To ask a question, a child presses the top of a toy robot's head. This is the part that the hand meets. Depths in mm are below the crown, on the key's axis.

- The opening is a 32.4 x 26.4 oval in a wall 2.2 thick. The wall's inner face falls away by 1 degree to front and rear.
- A switch, 4.5 square, has its body's top at 7.3 and its plunger's top at 3.3. It needs 2.5 N, moves 0.25 and returns by itself.
- A rubber pad, 6 across and 2 thick, goes between key and plunger.
- A fixed sleeve round the switch, 10.1 inside and 12.9 outside, runs from 4.1 to 7.5. It can carry the key at the end of its travel. It belongs to a bracket, whose flat top, 38.4 x 23.8, lies under the key at 5.5.
- A press near the rim must also work. Travel is about 1.
- A 90 N push must damage neither key nor switch, and the key can't be pulled out.
- Quantity: 100,000 a year.

The switch can't carry 90 N, so the key needs its own stop. Crossed ribs under the top, 1 mm thick and 1.8 mm deep, land on the sleeve after 1 mm. They touch it at four places of 1 x 1.38 mm: 90 / 5.5 = 16 MPa, which ABS bears. At the rim the key as drawn fails. A push 11 mm in front of the axis tips it until the crown holds it 13.8 mm behind and the sleeve's edge 6.4 mm in front. One rib then bears 90 x (11 + 13.8) / (6.4 + 13.8) = 110 N, or 80 MPa, and ABS yields at about 45. Before the key is made, each rib needs another on either side of it over the sleeve, as thick and as deep, with 1 mm between. Three ribs bring it down to about 27 MPa: to be tested. The rubber pad takes up the travel beyond the switch's stroke.

A tubular stem, 9.8 mm across, runs in the sleeve and guides the key. Its bore holds the pad and passes over the switch's body with about 0.7 mm at the corners.

The cap is 32 x 26 mm and stands 0.5 mm proud, enough to feel. A flange of 35 x 29 mm keeps it under the crown. Two low pads on the flange sit where the sloping wall is highest, so the free lift is 0.2 mm all round. Whether a press at the rim always clicks is to be tested. The key is moulded in ABS, with the gate on the flange, out of sight.

The part in FreeCAD (millimetres):

```python
"""Talk key, upright, with the origin on its axis at the flange's underside, 3.85 below the crown.
Names that end in _Z are heights above the table that the robot stands on."""

import math

import FreeCAD as App
import Part
from FreeCAD import Vector

CROWN_Z = 199.5
PLAY = 0.1
RIB_DRAFT = 0.6
TALK, TALK_PROUD, TALK_TOP_T, TALK_RIB_H = (16, 13), 0.5, 1.8, 1.8  # the crown key's outline
TALK_FLANGE, TALK_FLANGE_T, TALK_FLANGE_Z, TALK_STEM = 1.5, 1.2, 195.65, (9.8, 7.8)  # the stem is a tube that passes over the switch's body
TALK_LIFT = 0.2
TALK_UNDER_Z = CROWN_Z + TALK_PROUD - TALK_TOP_T
BRACKET = (38.6, 24, 7)
BRACKET_Z = 187
BRACKET_T = 2
TALK_H = CROWN_Z + TALK_PROUD - TALK_FLANGE_Z


def ellipse(rx, ry, z=0):
    return Part.Wire([Part.Ellipse(Vector(0, 0, z), rx, ry).toShape()])


def box(x, y, h, z, cx=0):
    return Part.makeBox(x, y, h, Vector(cx - x / 2, -y / 2, z))


under = TALK_H - TALK_TOP_T
down = Vector(0, 0, -1)
draft = math.tan(math.radians(RIB_DRAFT))

key = Part.makeLoft([ellipse(*TALK), ellipse(TALK[0] - PLAY, TALK[1] - PLAY, TALK_H)], True)
key = key.makeFillet(0.6, [e for e in key.Edges if abs(e.CenterOfMass.z - TALK_H) < 0.01])

# the flange that keeps it under the crown
flange = Part.Face(ellipse(TALK[0] + TALK_FLANGE, TALK[1] + TALK_FLANGE)).extrude(Vector(0, 0, TALK_FLANGE_T))
key = key.fuse(flange).removeSplitter()

# two pads where the crown is highest, so that the lift is the same all round
pads = [box(2 * TALK_FLANGE - 0.8, 6, TALK_LIFT, TALK_FLANGE_T, x) for x in (-TALK[0], TALK[0])]
key = key.fuse(pads).removeSplitter()

key = key.cut(Part.Face(ellipse(TALK[0] - 1.5, TALK[1] - 1.5)).extrude(Vector(0, 0, under)))

# the ribs land on the bracket's sleeve
ribs = [
    box(2 * TALK[0] - 2, 1, TALK_RIB_H, under - TALK_RIB_H),
    box(1, 2 * TALK[1] - 2, TALK_RIB_H, under - TALK_RIB_H),
]

# the stem, which runs in the sleeve
stem_h = TALK_UNDER_Z - (BRACKET_Z + BRACKET[2] - BRACKET_T)
stem_r = TALK_STEM[0] / 2
stem = Part.makeCone(stem_r, stem_r - stem_h * draft, stem_h, Vector(0, 0, under), down)
stem = stem.makeChamfer(0.3, [e for e in stem.Edges if abs(e.CenterOfMass.z - (under - stem_h)) < 0.01])
key = key.fuse(ribs + [stem]).removeSplitter()

bore_r = TALK_STEM[1] / 2 - PLAY
bore_h = 2 * TALK_H
key = key.cut(Part.makeCone(bore_r, bore_r + bore_h * draft, bore_h, Vector(0, 0, under), down))

result = key.removeSplitter()
Part.show(result)
```
